Above the insulating hood of a soil melter we hang two stacks of five heat shields, to protect the plate that carries the tools. All ten are to be alike; that makes twenty a year.

Two M4 screws carry each stack, 100 mm apart and free over 48 mm. Ceramic spacers, 8 mm across, keep the shields at a pitch of 5 mm. Reckon with up to 700 °C on the lowest one, in vacuum.

The hot channel under the hood is 156 mm long and runs parallel to the screws' line, 29 mm to one side. Light rods stand over it and reach to within 26.4 mm of the screws' line. To the other side there is 35 mm of room. Lengthways, stay within 190 mm. Launch is 20 g, and each shield should weigh under 100 g.

At 700 °C aluminium is molten, so these are bare stainless sheet, laser-cut. A bright surface radiates little, and each sheet in the stack throws back part of what reaches it.

A shield is 160 × 50 mm: 2 mm longer than the channel at each end, with its edge 1.4 mm short of the light rods. It is symmetrical, so it fits either stack and either way round.

The sheet is 1 mm thick. It carries only itself, about 63 g, and stays flat enough for the 4 mm gaps between shields.

The two holes are 4.5 mm. Between them the hot steel grows by about 1.2 mm. The holes' play takes 0.5 mm of that, and the long screws flex for the rest. Corners are rounded to 3 mm for the fitters' hands.

The part in CadQuery (millimetres):

```python
"""Radiation shield."""

import cadquery as cq

SIDES = (-1, 1)
CLEAR = {3: 3.4, 4: 4.5, 5: 5.5, 6: 6.6, 8: 9}

STRIP_W = 160
SHIELD_D = 50
SHIELD_T = 1
POST_X = 50
POSTS = [(side * POST_X, 0) for side in SIDES]
length = STRIP_W
width = SHIELD_D
height = SHIELD_T

result = (
    cq.Workplane("XY")
    .rect(length, width)
    .extrude(height)
    .edges("|Z")
    .fillet(3)
    .faces(">Z")
    .workplane(origin=(0, 0, height))
    .pushPoints(POSTS)
    .hole(CLEAR[4])
)
```
